Between a motorcycle's gear pedal and its gearbox arm runs a rod with a ball-jointed rod end at each end. At the shortest setting the ball centres are 247 mm apart. Each rod end has an M6 male shank reaching 36 mm from its ball centre, and its jam nut's face sits 19.5 mm from that centre. The rider sets pedal height by changing the length, by 10 mm or more, preferably without taking anything apart. Push and pull reach 590 N. The rod hangs in the open, in spray and grit, and 600 are needed yearly.

Length follows from the rod ends: 247 − 2 × 19.5 = 208 mm. One end is tapped right-handed and the other left-handed, so turning the rod moves both rod ends in or out together. Hexagon bar, 10 mm across flats, gives a spanner a grip anywhere between the turned ends.

At the shortest setting 16.5 mm of each shank is in the rod. Unscrewing both until 9 mm is left adds 15 mm. The threads are 22 mm deep, so the shanks never bottom.

In 6061-T6 the rod, at its longest setting of 262 mm, would buckle at about π² × 69,000 × 601 / 262² = 6.0 kN, ten times the load. The bar is sawn, turned to 9.8 mm for 11 mm at each end, tapped and anodised. Three shallow rings decorate each end; under them 1.5 mm of wall remains round the thread, at 17 MPa.

CAD program (CadQuery, mm):

```python
"""Shift rod."""

import math
import cadquery as cq

ROD_AF, ROD_L, ROD_END_D, ROD_END_L = 10, 208, 9.8, 11
ROD_RINGS, ROD_RING_W, ROD_RING_DEPTH = (5.5, 8, 10.5), 1, 0.4
ROD_THREAD_L = 22
TAP_DRILL = {4: 3.3, 6: 5, 8: 6.8, 10: 8.5, 16: 14}


def tapped(size, depth, drill_depth):
    """A blind hole from z = 0 upward, ending in the point of a 140 degree drill."""
    core_r = TAP_DRILL[size] / 2
    tip = drill_depth + core_r * math.tan(math.radians(20))
    return (
        cq.Workplane("XZ")
        .polyline([(0, 0), (size / 2, 0), (size / 2, depth), (core_r, depth), (core_r, drill_depth), (0, tip)])
        .close()
        .revolve(360, (0, 0, 0), (0, 1, 0))
    )


def ring(outer, inner, length, z=0):
    return cq.Workplane("XY", origin=(0, 0, z)).circle(outer / 2).circle(inner / 2).extrude(length)


rod = (
    cq.Workplane("XY")
    .polygon(6, ROD_AF / math.cos(math.radians(30)))
    .extrude(ROD_L / 2)
    .cut(ring(2 * ROD_AF, ROD_END_D, ROD_END_L))
)
for z in ROD_RINGS:
    rod = rod.cut(ring(2 * ROD_AF, ROD_END_D - 2 * ROD_RING_DEPTH, ROD_RING_W, z - ROD_RING_W / 2))
rod = rod.cut(tapped(6, ROD_THREAD_L, ROD_THREAD_L + 4))
rod = rod.mirror("XY", (0, 0, ROD_L / 2), union=True)

result = rod
```
